Pivot pin for a latch lever, one on each side, 600,000 a year.

Measure inwards from the outer face of the fixed ear. The ear takes up 0 to 2.0 mm and has a 4.8 mm hole. Then comes a 0.2 mm gap, and the lever's arm from 2.2 to 4.2 mm, with a 3.6 mm hole. Beyond the arm there is 3 mm of free depth before a moving rod, and 7 mm of radius before a barrel.

The pin goes in from outside once the lever is in place, and only then can it be secured. It must sit tight in the arm and turn freely in the ear, for about 18,000 openings without oil. It also keeps ear and arm from spreading. The worst load is 490 N across the pin, passed from arm to ear. Some rain.

Tight in one sheet and free in the other calls for a shoulder. I make it 4.6 mm in diameter, for 0.2 mm of play in the ear, and 2.4 mm long. The ear is only 2 mm thick, so when the tail is set against the arm the ear is not clamped; 0.2 mm stays free on each side of it.

The pin is headed from C10C, which is soft enough to set, and zinc plated. Behind the shoulder a solid shank swells to fill the 3.6 mm hole. It sees 490 / 10.2 = 48 MPa in shear. The tail is hollow, 2.2 mm in bore, and rolls over to 5 mm on the arm's inner face, standing only 0.7 mm into the free depth. The bore goes just 0.3 mm into the arm, so the shank stays solid where the load crosses.

Outside, a low domed head of 6 mm diameter and 1 mm height covers the ear's hole.

CAD program (build123d, mm):

```python
"""Rivet. z = 0 under the head, 0.2 mm outside the ear's outer face, and inwards is -z; its hollow tail is rolled over."""

from build123d import *

T = 2  # sheet of base and lever
PLAY = 0.2  # of a pin that turns in a punched hole
EAR_HOLE = 4.8
ARM_HOLE = 3.6
HEAD_D, HEAD_H, HEAD_RIM = 6, 1, 0.6
SHOULDER_D, SHOULDER_L = EAR_HOLE - PLAY, 2.4  # longer than the ear is thick
TAIL_BORE, ROLL_D = 2.2, 5
BORE_DEPTH = 0.3  # into the arm

arm, roll = -SHOULDER_L - T, (ROLL_D - TAIL_BORE) / 4
with BuildPart() as rivet:
    with BuildSketch(Plane.XZ):
        with BuildLine():
            crown = TangentArc((0, HEAD_H), (HEAD_D / 2, HEAD_RIM), tangent=(1, 0))
            curl = ThreePointArc((ROLL_D / 2, arm), (ROLL_D / 2 - roll, arm - roll), (TAIL_BORE / 2, arm))
            Polyline(crown @ 1, (HEAD_D / 2, 0), (SHOULDER_D / 2, 0), (SHOULDER_D / 2, -SHOULDER_L),
                     (ARM_HOLE / 2, -SHOULDER_L), (ARM_HOLE / 2, arm), curl @ 0)
            Polyline(curl @ 1, (TAIL_BORE / 2, arm + BORE_DEPTH), (0, arm + BORE_DEPTH), crown @ 0)
        make_face()
    revolve()

result = rivet.part
```
